A sensor arch on an unmanned vehicle consists of a crossbar held between two side frames that lean toward each other. This is one of those frames; both are the same.

Datum: the middle of its foot, x across, y up its own plane, which leans 8.5° from upright.

- Crossbar: steel box section, 894 mm long and 50 high, centred at y 511. Its vertical side lies against the frame.
- Two posts of 16 mm tube come up from the deck to the foot at x ±325.
- Three 16 mm rungs a side tie it to the other frame, at y 69, 227 and 384.
- Crossbar and sensors weigh 16 kg. Allow 3 g downward, 470 N, shared by both frames.
- Cables are tied along one upright.
- Outdoors; 50 a year.

One length of 20 x 2 mm S355 tube makes the whole frame: foot, two legs and two short ends turned inward at the top. It can stay open there, because the crossbar closes it. All four bends have the same 40 mm radius, so one bending die does them.

The legs stand 1,078 mm apart at the foot and 864 at the top, within the crossbar's length. Each inturned end measures 63 mm to its corner, of which about 30 stay straight and are welded along the crossbar's side. The crossbar doesn't cover the tube's own mouths: left open, both would let in rain, which runs down the legs, stays in the foot and rusts it from inside. So a steel disc closes each mouth, 18 mm across and 2 thick, welded on all round before the crossbar is fitted. It is 2 mm smaller than the tube, which leaves the weld a ledge on the tube's end, where it doesn't hold the frame off the crossbar.

The foot is loaded most where it overhangs the posts. A leg brings 470/4 = 118 N, at 539 − 325 = 214 mm, which is 25 N m. On the tube's 464 mm³ that makes 54 MPa, well inside S355.

The model, in FreeCAD:

```python
"""Hoop."""

import math
import FreeCAD as App
import Part
from FreeCAD import Vector


def sin(degrees):
    return math.sin(math.radians(degrees))


def cos(degrees):
    return math.cos(math.radians(degrees))


def tan(degrees):
    return math.tan(math.radians(degrees))


TUBE_D = 20
TUBE_WALL = 2
TUBE_BEND = 40
ARCH_LOW = 1292
ARCH_X_LOW = 539
ARCH_X_TOP = 432
ARCH_TAIL = 63
ARCH_LEAN = 8.5
BAR_Z = 1797
MOUTH_CAP_D = 18  # smaller than the tube, so that its weld stays clear of the crossbar
MOUTH_CAP_T = 2


def bends_of(corners, radius):
    """Where each bend of a path begins, its middle, and where it ends."""
    out = []
    for a, b, c in zip(*(map(Vector, corners[k:]) for k in range(3))):
        back, on = (a - b).normalize(), (c - b).normalize()
        half = math.degrees(back.getAngle(on)) / 2
        out.append((b + back * (radius / tan(half)), b + (back + on).normalize() * (radius / sin(half) - radius), b + on * (radius / tan(half))))
    return out


HOOP_H = (BAR_Z - ARCH_LOW) / cos(ARCH_LEAN)


def hoop_path():
    half = [(ARCH_X_LOW, 0, 0), (ARCH_X_TOP, HOOP_H, 0), (ARCH_X_TOP - ARCH_TAIL, HOOP_H, 0)]
    return [(-x, y, z) for x, y, z in half[::-1]] + half


corners = hoop_path()
radius = TUBE_BEND
d = TUBE_D
wall = TUBE_WALL

bends = bends_of(corners, radius)
ends = [Vector(corners[0]), *[p for start, _, end in bends for p in (start, end)], Vector(corners[-1])]
edges = [Part.LineSegment(ends[0], ends[1]).toShape()]
for bend, a, b in zip(bends, ends[2::2], ends[3::2]):
    edges += [Part.Arc(*bend).toShape(), Part.LineSegment(a, b).toShape()]
path = Part.Wire(edges)


def sweep(r):
    """A solid round bar of radius r along the path."""
    profile = Part.Wire(Part.Circle(ends[0], ends[1] - ends[0], r).toShape())
    return path.makePipeShell([profile], True, False)


tube = sweep(d / 2).cut(sweep(d / 2 - wall))
# A disc welded on each mouth keeps the rain out
caps = [Part.makeCylinder(MOUTH_CAP_D / 2, MOUTH_CAP_T, mouth, mouth - inner) for mouth, inner in ((ends[0], ends[1]), (ends[-1], ends[-2]))]

result = tube.multiFuse(caps)
Part.show(result)
```
